A folding chair's seat turns on a cross tube in plastic bearing blocks, each 30 × 30 mm in section with 6 mm corners and 24 long, and each block has to be held up against a flat steel rail 15 mm above the tube's axis. M6 screws enter the rail 29 mm ahead of and behind the axis, the block has a 6 mm locating peg in the middle of its underside, and a pin on the tube turns past 0.5 mm from the block's inner end. When people lean on the arms, the tube pushes the block along the rail with 1,580 N. For indoor use, out of sight, at 60,000 a year.

The block must be wrapped on three sides and drawn up to the rail, so I bend a strip into a U with two feet. It is 24 mm wide, like the block, which keeps it clear of the turning pin. A 6 mm hole in the bottom takes the peg.

The push acts 15 mm below the rail and tries to roll the block out, so one leg pulls with 1,580 × 15 / 30 = 790 N. The block fills the U and keeps the leg upright. The foot then bends over the 7.5 mm to the screw's head: 790 × 7.5 / 2 / 25 ≈ 118 MPa. At 2.5 mm thick, S235 stands nearly twice that.

A progressive die makes it, and zinc is enough out of sight. The inner bends are 6 mm round the block and 2.5 at the feet. The 6.6 mm screw holes stay more than two thicknesses from the bends.

The part in OpenSCAD (millimetres):

```openscad
// Hinge strap.

$fn = 96;

BEARING_R = 15;
BEARING_W = 24;
BEARING_CORNER = 6;
PEG_D = 6;
STRAP_T = 2.5;
STRAP_HOLE = 29;
STRAP_END = 37;
M6_CLEAR = 6.6;

outer = BEARING_R + STRAP_T;
under = BEARING_R - STRAP_T;
eps = 0.01;

// Bends: x and z of the centre
top_bend = [outer + STRAP_T, under - STRAP_T];
bottom_bend = [BEARING_R - BEARING_CORNER, BEARING_CORNER - BEARING_R];

// Quarter arc from angle a to angle b
function arc(centre, r, a, b) = let (n = $fn / 4)
    [for (i = [0:n]) let (t = a + (b - a) * i / n)
        centre + r * [cos(t), sin(t)]];

module profile() {
    right = concat(
        arc(bottom_bend, BEARING_CORNER + STRAP_T, -90, 0),
        arc(top_bend, STRAP_T, 180, 90),
        [[STRAP_END, under], [STRAP_END, BEARING_R]],
        arc(top_bend, 2 * STRAP_T, 90, 180),
        arc(bottom_bend, BEARING_CORNER, 0, -90)
    );
    left = [for (i = [len(right) - 1:-1:0]) [-right[i][0], right[i][1]]];
    polygon(concat(right, left));
}

module strap() {
    rotate([90, 0, 0])
        linear_extrude(height = BEARING_W, center = true)
            profile();
}

module hole(x, d) {
    translate([x, 0, -outer - eps])
        cylinder(h = outer + BEARING_R + 2 * eps, d = d);
}

difference() {
    strap();
    for (x = [-STRAP_HOLE, STRAP_HOLE])
        hole(x, M6_CLEAR);
    hole(0, PEG_D);
}
```
